Design the eye for both ends of a hydraulic balancing cylinder on a robot arm. The cylinder pulls with 24 to 37 kN in normal swings, 55 kN in a fast move on a hot day, and 70 kN if its bursting disc has to open.

In the eye sits a sealed spherical roller bearing, 80 mm outside and 28 mm wide, with a grease groove round its outer ring. It is kept by a DIN 472 circlip. From the bearing's middle plane, the flange of the fixed pin is 23 mm away on one side. At one end the eye swings in a recess of 82 mm radius.

The cylinder joins by an M20 × 1.5 stud, of which 23 mm goes into the eye; the joint is tightened to 90 kN. The bearing must be greased in place through an M6 nipple, away from the stud. 1,200 pieces a year.

The eye is a turned ring of C45, 136 mm outside and 40 mm wide, which leaves 3 mm to the pin's flange. A 72 mm lip, 6 mm deep, stops the bearing on one side. The 79.96 mm bore grips it, and a groove for the circlip starts 28 mm behind the lip.

The stud sets the wall. A flat milled 64 mm from the centre leaves 24 mm of metal to the bore, so the 23 mm of stud stop just short of the bearing. The thread can then run right through, with no blind end to tap.

At 55 kN the ring's two sides, each 28 by 40 mm, see about 25 MPa on average, which suits plain C45. The wall at the stud's hole sees more, and its fatigue life is to be tested. Opposite the stud a small spot face takes the nipple, and a 5 mm hole leads to the bearing's grease groove. The eye is painted.

The part in FreeCAD (millimetres):

```python
"""Balancer eye. z = 0 is the outer face of the lip, on the side of the pin's flange; the bearing's middle plane is at z = 20, and the stud is on +x."""

import FreeCAD as App
import Part
from FreeCAD import Vector

EYE_FLAT = 64
EYE_W = 40
STUD_D = 20
EYE_BEARING_D = 80  # sealed spherical rollers: 98 kN against a pull of 24 to 55 kN
EYE_R = 136 / 2
LIP_R, LIP_W = 72 / 2, 6
BORE_R = (EYE_BEARING_D - 0.04) / 2
GROOVE_R, GROOVE_Z0, GROOVE_Z1 = 83.5 / 2, 34, 36.65
EDGE = 1

# What the eye is revolved from: corners (radius, z)
half_section = [
    (EYE_R - EDGE, 0),
    (EYE_R, EDGE),
    (EYE_R, EYE_W - EDGE),
    (EYE_R - EDGE, EYE_W),
    (BORE_R + EDGE, EYE_W),
    (BORE_R, EYE_W - EDGE),
    (BORE_R, GROOVE_Z1),
    (GROOVE_R, GROOVE_Z1),
    (GROOVE_R, GROOVE_Z0),
    (BORE_R, GROOVE_Z0),
    (BORE_R, LIP_W),
    (LIP_R + EDGE, LIP_W),
    (LIP_R, LIP_W - EDGE),
    (LIP_R, EDGE),
    (LIP_R + EDGE, 0),
]
points = [Vector(r, 0, z) for r, z in half_section]
face = Part.Face(Part.makePolygon(points + points[:1]))
eye = face.revolve(Vector(0, 0, 0), Vector(0, 0, 1), 360)

FORE = Vector(1, 0, 0)
AFT = Vector(-1, 0, 0)
EYE_SEAT = Vector(EYE_FLAT, 0, EYE_W / 2)
NIPPLE_SEAT = Vector(1 - EYE_R, 0, EYE_W / 2)

# The metal that holes and cuts take away
machining = [
    Part.makeCylinder(40, 6, EYE_SEAT, FORE),  # seat of the stud
    Part.makeCylinder(STUD_D / 2, 30, EYE_SEAT, AFT),  # M20 x 1.5, into the bore
    Part.makeCylinder(12 / 2, 2, NIPPLE_SEAT, AFT),  # spot face of the nipple
    Part.makeCylinder(5 / 2, 28, NIPPLE_SEAT, FORE),  # grease hole, into the bore
    Part.makeCylinder(6 / 2, 8, NIPPLE_SEAT, FORE),  # M6
]
for tool in machining:
    eye = eye.cut(tool)

result = eye
Part.show(result)
```
